A gear is wanted for the base drive of a large robot. It passes the motor's torque to a hollow reducer shaft, with cables rising through the middle. Datum: the gear seat on that shaft, z up, in mm.
- The shaft has a 110 mm spigot, 8 high, a 98 mm bore that must stay open, and six M8 threads on a 131 circle.
- Motor pinion: module 3, 22 teeth, 20° pressure angle, teeth from z 0 to 28, axis 135 away.
- The pinion gives 38 N m, and 91 at peak.
- The gear turns at up to 970 rpm in grease, both ways.
- The room round it is 235 across, with a roof at z 32.
- 1,500 a year, for years of daily shifts.

Centre distance and pinion fix the tooth count: 2 × 135 / 3 − 22 = 68 teeth, 210 mm over the tips, which fits the 235 mm room.

At peak the pinion pushes with 91 / 0.033 = 2,760 N. On a 26 mm face the tooth root sees roughly 80 MPa. The flanks decide the life, so the gear is case-hardening steel 16MnCr5, turned from hollow bar, hobbed and hardened. The pinion's teeth are 2 mm wider, so the whole face stays in mesh.

The gear is a plain ring with a 110 mm bore that centres on the spigot, and it needs no key. Six M8 screws at about 20 kN each grip with 6 × 20 × 0.12 × 65 mm = 940 N m, against 280 at peak. Their heads are sunk 9 mm: standing on the face, they would reach z 34 and hit the roof.

The part in CadQuery (millimetres):

```python
"""Centre gear."""

import math
import cadquery as cq

CLEAR = 9  # ISO 273, medium
SINK = 14.5
EDGE_BREAK = 0.5
PRESSURE_ANGLE, BACKLASH = 20, 0.1
module, teeth, width, bore = 3, 68, 26, 110


def polar(radius, angle):
    return radius * math.cos(math.radians(angle)), radius * math.sin(math.radians(angle))


def half_tooth(module, teeth, radius):
    """Half the angle that an involute tooth takes up at that radius, in degrees."""
    pitch, pressure = module * teeth / 2, math.radians(PRESSURE_ANGLE)
    there = math.acos(min(1, pitch * math.cos(pressure) / radius))
    return math.degrees((math.pi * module / 2 - BACKLASH) / (2 * pitch) + math.tan(pressure) - pressure - math.tan(there) + there)


pitch, step = module * teeth / 2, 360 / teeth
root, over = pitch - 1.25 * module, pitch + 1.1 * module
start = max(root + 0.2 * module, pitch * math.cos(math.radians(PRESSURE_ANGLE)))
middle = (start + over) / 2
foot, waist, tip = [step / 2 - half_tooth(module, teeth, r) for r in (start, middle, over)]

gap = (
    cq.Workplane("XY")
    .moveTo(*polar(root, -foot))
    .lineTo(*polar(start, -foot))
    .threePointArc(polar(middle, -waist), polar(over, -tip))
    .lineTo(*polar(over, tip))
    .threePointArc(polar(middle, waist), polar(start, foot))
    .lineTo(*polar(root, foot))
    .close()
    .extrude(width)
)
gaps = (
    cq.Workplane("XY")
    .polarArray(0, step / 2, 360, teeth)
    .eachpoint(lambda loc: gap.val().moved(loc))
)

gear = (
    cq.Workplane("XY")
    .circle(module * (teeth + 2) / 2)
    .circle(bore / 2)
    .extrude(width)
    .edges("%CIRCLE")
    .chamfer(EDGE_BREAK)
    .faces(">Z")
    .workplane(origin=(0, 0, width))
    .polarArray(131 / 2, 30, 360, 6)
    .cboreHole(CLEAR, SINK, 9)
    .cut(gaps)
)

result = gear
```
